- In a saw's vise, this part passes the clamping force from the screw to a quick-clamping lever that turns on the same axis.
- Screw: 18.94 mm journal, ending in a shoulder that is a hexagon 25.4 mm across flats.
- Lever: flat iron hub face, 46 mm outside, 19 mm bore. It swings 90° under load.
- Force: about 4 kN, at every clamping.
- Room: 16 mm along the screw and 50 mm in diameter. The operator's hand passes close behind, at the handwheel.
- Chips and coolant reach it; it is greased by hand.
- Needed: 2,000 a year.

The hexagon touches only 275 mm² round the journal, so 4 kN press there with about 15 N/mm². The lever's iron should bear on a full flat face instead. A plain ring between them spreads the load over about 1,300 mm², or 3 N/mm².

Twelve millimetres of thickness is enough for that. Spreading at 45° from the hexagon's 12.7 mm radius, the force reaches 24.7 mm, past the ring's own 23 mm edge. The outside matches the lever's hub at 46 mm.

Nothing holds the ring to the screw, so it slips where friction has the shorter arm: about 12 mm at the hexagon, against 17 mm at the lever. With the same grease on both faces and the handwheel held, the ring turns with the lever and slides on the hexagon, still at 15 N/mm². The handwheel must be held, because the lever clamps in the direction that slackens the screw. At a friction of 0.12 the hexagon is dragged round with nearly 6 N·m, and the screw's Tr18x4 thread resists with only about 1.4 N·m. Left free, the screw backs off with the lever, and a third of the stroke under load is lost. That wear falls on the ring and on the screw's shoulder, which is C45 too, and not on the lever's iron. So the ring's back must be greased as well as its front, and a scored ring replaced and the shoulder dressed smooth.

It is turned from C45 bar and blackened. The 19 mm bore is reamed in the same holding as the working face, so the two are square, and it leaves 0.06 mm on the journal. The working face has a 0.5 mm chamfer. The back edge is rounded to 3 mm, because that is the one the hand meets.

The model, in CadQuery:

```python
"""Thrust ring."""

import cadquery as cq

VISE_JOURNAL = 19
CAM_D = 46
THRUST_X = (-574, -562)

ring = (
    cq.Workplane("YZ", origin=(THRUST_X[0], 0, 0))
    .circle(CAM_D / 2)
    .extrude(THRUST_X[1] - THRUST_X[0])
    .faces("<X")
    .edges()
    .fillet(3)
    .faces(">X")
    .edges()
    .chamfer(0.5)
    .faces(">X")
    .workplane()
    .hole(VISE_JOURNAL)
)

result = ring
```
